On a robot's tool plate, a forearm's eye, 15 mm wide and 12 mm in radius, needs a pivot that carries up to 1,000 N while the forearm swings between 20° and 92° above the horizontal, on the side away from the plate's middle. With the pivot as datum, the plate's seat is 16 mm below; toward the middle it has 5.5 mm holes at 22 mm, 8 mm either side of the eye's centre plane, and 6 mm dowels standing 8 mm high, one at 26 mm in that plane and one 4 mm outward, 13.5 mm to the side of the bolt's thread. The bolt is 10 mm thick with an M10 × 1 tip and a round head of 12.96 mm, 10 mm high, that starts 5 mm from the centre plane and clamps the eye's bearings against a spacer, which ends 8 mm from that plane on the thread's side; 80 a year are wanted, and the eye is brought in from above.

A fork holds the bolt on both sides of the eye, so 1,000 N hardly bends it. I mill it from 7075 in one piece.

The slot is 16 mm wide, 0.5 mm more than the eye on each side, and its floor lies 13 mm below the pivot, 1 mm clear of the eye. It is open upward and outward, where the forearm swings. A 30° lead-in at the crown guides the eye in from above.

The ears differ. The outer one is 7 mm thick and bored to 13 mm, so it supports the bolt's head. The inner one is 11 mm thick and holds the M10 × 1 thread; the spacer bears on its face.

The slot's closed end has 7.5 mm corners, which leave about 2 mm of metal beside the two M5 threads in the tail. The tail slopes down to 4 mm, since only screws and a dowel need it. The second dowel hole sits under the thick ear, so the pair squares the block on the plate.

CAD program (FreeCAD, mm):

```python
"""Pivot block. The origin is the pivot; x points to the middle of the plate, y up, and z along the bolt to its thread."""

import FreeCAD as App
import Part
from FreeCAD import Vector
from math import acos, atan2, cos, degrees, hypot, radians, sin, tan


def polar(radius, angle, centre=(0, 0)):
    return (centre[0] + radius * cos(radians(angle)), centre[1] + radius * sin(radians(angle)))


LEAD = 0.5  # lead-in chamfer
DOWEL_D = 6
DOWEL_DEEP = 8
ROD_BEARING = (10, 19, 5, 12.9)
EYE_R = 12
FORK_GAP = 16
FORK_LEAD, FORK_FLARE = 3, 30  # the lead-in at the crown of a fork's ears: deep, angle
PLATE_SEAT = -16
EAR_R, BLOCK_TAIL, LUG_TAIL, TAIL_H = 10, 32, 90, 4  # x inward from the pivot
BLOCK_OUT, BLOCK_IN = 15, 19  # from the eye's centre plane to the block's outer and inner face
EAR_DOWEL = (-4, (BLOCK_IN + FORK_GAP / 2) / 2)
TAIL_DOWEL = (26, 0)
FORK_END = 20
FORK_R = 7.5
BLOCK_SCREWS = [(22, 8), (22, -8)]
FORK_HEAD = 13


def seat(diameter, depth, origin, direction):
    """A fitting bore with its lead-in."""
    bore = Part.makeCylinder(diameter / 2, depth, origin, direction)
    lead = Part.makeCone(diameter / 2 + LEAD, diameter / 2, LEAD, origin, direction)
    return bore.fuse(lead)


def tangent_from(point, centre, radius):
    """Where a line from a point on the right touches the top of a circle."""
    dx, dy = point[0] - centre[0], point[1] - centre[1]
    return polar(radius, degrees(atan2(dy, dx) + acos(radius / hypot(dx, dy))), centre)


def pivot_block_outline(z):
    tail = (BLOCK_TAIL, PLATE_SEAT + TAIL_H)
    touch = Vector(*tangent_from(tail, (0, 0), EAR_R), z)
    back = Vector(-EAR_R, 0, z)
    sides = Part.makePolygon([
        back,
        Vector(-EAR_R, PLATE_SEAT, z),
        Vector(BLOCK_TAIL, PLATE_SEAT, z),
        Vector(*tail, z),
        touch,
    ])
    crown = Part.Arc(touch, Vector(0, EAR_R, z), back).toShape()
    return Part.Face(Part.Wire(sides.Edges + [crown]))


FORK_FLOOR, FLARE_FROM = -EYE_R - 1, EAR_R - FORK_LEAD


def fork_slot(start, end, floor):
    slot = Part.makeBox(end - start, LUG_TAIL, FORK_GAP, Vector(start, floor, -FORK_GAP / 2))
    corners = [e for e in slot.Edges if e.BoundBox.YLength > LUG_TAIL / 2]
    return slot.makeFillet(FORK_R, corners)


def fork(block, pin, start, end, outer=1):
    """The slot for an eye with its lead-in, and the holes for its bolt: the head's seat in the outer ear, the thread in the inner one."""
    block = block.cut(fork_slot(start, end, pin[1] + FORK_FLOOR))
    slope, high = tan(radians(FORK_FLARE)), FORK_LEAD + 0.4
    block = block.cut(Part.makeCone(
        FORK_GAP / 2 - high * slope, FORK_GAP / 2 + high * slope, 2 * high,
        Vector(pin[0], pin[1] + FLARE_FROM - high, 0), Vector(0, 1, 0)))
    inward = Vector(0, 0, -outer)
    block = block.cut(seat(FORK_HEAD, BLOCK_OUT, Vector(pin[0], pin[1], outer * BLOCK_OUT), inward))
    return block.cut(Part.makeCylinder(
        ROD_BEARING[0] / 2, 2 * LUG_TAIL, Vector(pin[0], pin[1], outer * LUG_TAIL), inward))


def underside_hole(point, diameter, depth, below=0):
    """A hole up into the underside; below is how far beneath the face it starts."""
    x, z = point
    return Part.makeCylinder(diameter / 2, depth + below, Vector(x, PLATE_SEAT - below, z), Vector(0, 1, 0))


def ear_dowel(outer):
    return EAR_DOWEL[0], -outer * EAR_DOWEL[1]


part = pivot_block_outline(-BLOCK_OUT).extrude(Vector(0, 0, BLOCK_OUT + BLOCK_IN))
part = fork(part, (0, 0), -2 * EAR_R, FORK_END, -1)
for screw in BLOCK_SCREWS:
    part = part.cut(underside_hole(screw, 5, LUG_TAIL, 1))
part = part.cut(underside_hole(ear_dowel(-1), DOWEL_D, DOWEL_DEEP + 1))
part = part.cut(underside_hole(TAIL_DOWEL, DOWEL_D, LUG_TAIL, 1))

result = part.removeSplitter()
Part.show(result)
```
